- The hidden shaft that joins the two arms of a loupe bar and turns with them in a plastic hub.
- Datum: mid-length, on the axis.
- Hub bore 5.0 mm, ending at 8.9 on one side. On the other side a coil spring of 6.4 mm inside diameter surrounds the shaft from 2.7 to 9.1. A washer lies between the hub and each arm: 5.0 mm in bore, from 8.9 to 9.4, on the first side; 4.2 mm in bore, from 9.1 to 9.4, on the spring's side.
- Each arm has a 4.0 mm socket from 9.4 to 15.35, and a 2 mm grooved cross pin at 13, running front to back.
- A 2.5 mm grooved stop pin is pressed in at the middle, 25° round from the arm pins.
- Worst loads: 1 N m from one arm to the stop pin; 20 N upward on an arm, 49.8 from the middle; 50 N forward on an arm, up to 40 from the middle.
- Flipped many times a day.
- Yearly need: 4,000.

The torque and the forward pull decide the material. The arm sockets allow a 3.95 mm spigot, and the 2 mm pin hole takes much of it. The twisting section is πD³/16 − dD²/6 = 12.1 − 5.2 = 6.9 mm³, so 1 N m makes 145 MPa of shear. 7075-T6 aluminium yields at about 290 MPa in shear, so I take that. The 20 N knock bends the spigot to about 136 MPa, which it also bears. The 50 N pull bends it to about 260 MPa, half the alloy's yield, before the peak at the pin hole. The middle fares worse when the pull is on the spring's side, where the hub's bore ends at 2.7: 50 × 37.3 × 8.9/11.6 = 1,430 N mm reaches the stop pin's hole. That hole leaves about 3.4 mm³ in bending, so the stress is about 420 MPa, five sixths of yield, before the peak at its edge. Both holes are to be tested under this pull.

The shaft is turned from bar, 30.4 mm long, which leaves 0.15 mm at the bottom of each socket. The middle is 4.95 mm across to run in the hub's bore. It steps down at 8.6 mm, inside the hub's end, so the shoulder never touches the arms or what lies between.

The three cross holes are drilled in a jig, because their 25° sets where the flip stops. Hard anodising gives the journal a wearing surface.

The model, in CadQuery:

```python
"""Core. Along z; the pins of the arms lie along y."""

from math import cos, radians, sin
import cadquery as cq

LEAD = 0.35
BREAK = 0.15
PLAY = 0.05  # in diameter, of the journal and the spigots
PIN_D = 2
PIN_AT = 13
HUB_L = 21
HUB_MOUTH_L, JOURNAL_D, SPIGOT_D, CORE_L = 1.6, 5, 4, 30.4
STOP_LEAN = 115
STOP_PIN_D = 2.5
HUB_FLOOR = HUB_L / 2 - HUB_MOUTH_L
STOP_HOLE_WAY = (-cos(radians(STOP_LEAN)), sin(radians(STOP_LEAN)), 0)
CORE_OUT = [(SPIGOT_D - PLAY - 2 * LEAD, CORE_L / 2), (SPIGOT_D - PLAY, CORE_L / 2 - LEAD), (SPIGOT_D - PLAY, HUB_FLOOR - 2 * BREAK),
            (JOURNAL_D - PLAY - 2 * BREAK, HUB_FLOOR - 2 * BREAK), (JOURNAL_D - PLAY, HUB_FLOOR - 3 * BREAK)]


def section(outside, inside):
    """The half section between two outlines."""
    return cq.Workplane("XZ").polyline([(d / 2, z) for d, z in outside + inside[::-1]]).close()


core = section(
    CORE_OUT + [(d, -z) for d, z in CORE_OUT[::-1]], [(0, CORE_L / 2), (0, -CORE_L / 2)]
).revolve(360, (0, 0, 0), (0, 1, 0))

pin_holes = (
    cq.Workplane("XZ")
    .pushPoints([(0, -PIN_AT), (0, PIN_AT)])
    .circle(PIN_D / 2)
    .extrude(JOURNAL_D, both=True)
)
stop_hole = (
    cq.Workplane(cq.Plane(origin=(0, 0, 0), xDir=(0, 0, 1), normal=STOP_HOLE_WAY))
    .circle(STOP_PIN_D / 2)
    .extrude(JOURNAL_D, both=True)
)

result = core.cut(pin_holes).cut(stop_hole)
```
